One leg of a measuring bridge glides on a single air pad along the table's left edge. Design the surface under that pad.

- Pad: 110 mm across, flying 5 to 10 µm high, centred on the line x = 0.
- Stroke: ±1,730 mm from the middle, including the run into the buffers.
- Load: up to 3 kN, moving at 430 mm/s.
- Below: a flat shelf with holes for M8 countersunk screws from underneath, at x 0, y ±290, ±870, ±1,450 and ±2,030. The shelf is 15 mm thick and the screws 25 mm long.
- The running face lies 19.5 mm above the shelf.
- Room: x −66 to 60, y ±2,138.
- Dusty shop; no oil allowed.
- Quantity: 30 a year.

An air pad needs a flat, unbroken face, so all fixing has to come from below. The M8 threads are 12 mm deep. With the drill's point, the holes stop about 2.3 mm under the running face.

The bar is 115 mm wide, which leaves 2.5 mm beside the pad on each side. It is 4,236 mm long, and the pad's edge never passes 1,785 mm from the middle. Pressure is low: 3,000 N over 9,500 mm² is 0.32 MPa. Stiffness comes from the shelf, and the bar only has to be true. But it is levelled on foils, and the shelf helps only where they lie. At the screws alone they would leave spans of 580 mm, which 3 kN bends by 0.2 mm or more if the gap allows it, far more than the air film. So foils must lie snug under the bar every 100 mm, where it gives only about 1 µm.

I choose C45, sawn, drilled and then ground on top. With no oil on it, bare steel would rust, and a pad that touches down would score it. Hard chrome guards against both. It builds up unevenly, most of all at the edges, and by more than the 5 µm that the pad flies, so the face is ground again after plating.

The model, in build123d:

```python
"""Track. The origin is on the floor, under the table's middle: the brief's x = 0 lies at x = -1160, and the shelf's top at z = 368.5."""

import math
from dataclasses import dataclass, replace
from build123d import *

UP = (0, 0, 1)
CUT = Mode.SUBTRACT
TABLE_L = 4300
PLATE_T = 12
INSIDE_Y = TABLE_L / 2 - PLATE_T
SHELF_Z, TRACK_W, TRACK_TOP = (353.5, 368.5), 115, 388
SLIM_X = -1160


def frame(origin, z, x=None):
    return Location(Plane(origin=origin, z_dir=z, x_dir=x))


def spread(count, pitch):
    return [(k - (count - 1) / 2) * pitch for k in range(count)]


def both(half):
    return (-half, half)


def block(x, y, z, mode=Mode.ADD):
    with Locations((min(x), min(y), min(z))):
        Box(abs(x[1] - x[0]), abs(y[1] - y[0]), abs(z[1] - z[0]), align=Align.MIN, mode=mode)


def round_at(places, d, span, mode=Mode.ADD):
    """Cylinders along the z of each place."""
    with Locations(*[(p if isinstance(p, Location) else Pos(*p)) * Pos(0, 0, span[0]) for p in places]):
        Cylinder(d / 2, span[1] - span[0], align=(Align.CENTER, Align.CENTER, Align.MIN), mode=mode)


def drill(places, d, depth):
    """Blind holes down the z of each place, with the drill's point."""
    point = d / 2 / math.tan(math.radians(59))
    round_at(places, d, (-depth, 0), CUT)
    with Locations(*[p * Pos(0, 0, -depth - point) for p in places]):
        Cone(0, d / 2, point, align=(Align.CENTER, Align.CENTER, Align.MIN), mode=CUT)


def tap(places, d, depth, pitch=None):
    """Blind tapped holes down the z of each place."""
    pitch = pitch or PITCH[d]
    drill(places, round(d - pitch + 0.001, 1), depth + 2.5 * pitch)
    round_at(places, d, (-depth, 0), CUT)


PITCH = {3: 0.5, 4: 0.7, 5: 0.8, 6: 1, 8: 1.25, 10: 1.5, 12: 1.75}
CLEARANCE = {3: 3.4, 4: 4.5, 5: 5.5, 6: 6.6, 8: 9, 10: 11, 12: 13.5}
CAP_HEAD = {3: 5.5, 4: 7, 5: 8.5, 6: 10, 8: 13, 10: 16, 12: 18}
SUNK = "Countersunk screw"


@dataclass(frozen=True)
class Row:
    """Screws of one size. A place is under a head, with the shank down its z; the thread takes hold after `grip`."""

    kind: str
    d: int
    length: float
    grip: float
    places: tuple

    @property
    def name(self):
        return f"{self.kind} M{self.d}x{self.length}"

    def at(self, *frames):
        return replace(self, places=tuple(f * p for f in frames for p in self.places))

    def seen_from(self, origin):
        return self.at(origin.inverse())

    def only(self, wanted):
        return replace(self, places=tuple(p for p in self.places if wanted(p.position)))

    def sunk(self, depth):
        return [p * Pos(0, 0, -depth) for p in self.places]

    def clear(self):
        round_at(self.places, CLEARANCE[self.d], (-self.grip - 0.2, 0.2), CUT)
        if self.kind == SUNK:
            rim = 1.12 * self.d
            with Locations(*self.places):
                Cone(0, rim, rim, align=(Align.CENTER, Align.CENTER, Align.MAX), mode=CUT)

    def counterbore(self, depth):
        round_at(self.places, CAP_HEAD[self.d] + (1 if self.d < 8 else 2), (0, depth), CUT)

    def tap(self, through=None):
        if through:
            round_at(self.sunk(self.grip), self.d, (-through, 0), CUT)
        else:
            tap(self.sunk(self.grip), self.d, math.ceil(self.length - self.grip + 1.5 * PITCH[self.d]))


def row(kind, d, length, grip, way, points):
    return Row(kind, d, length, grip, tuple(frame(p, -Vector(way)) for p in points))


TRACK_SCREWS = row(SUNK, 8, 25, SHELF_Z[1] - SHELF_Z[0], UP, [(SLIM_X, y, SHELF_Z[0]) for y in spread(8, 580)])

# It is levelled on foils, which are left out
with BuildPart() as part:
    block((SLIM_X - TRACK_W / 2, SLIM_X + TRACK_W / 2), both(INSIDE_Y - 20), (SHELF_Z[1], TRACK_TOP))
    TRACK_SCREWS.tap()

result = part.part
```
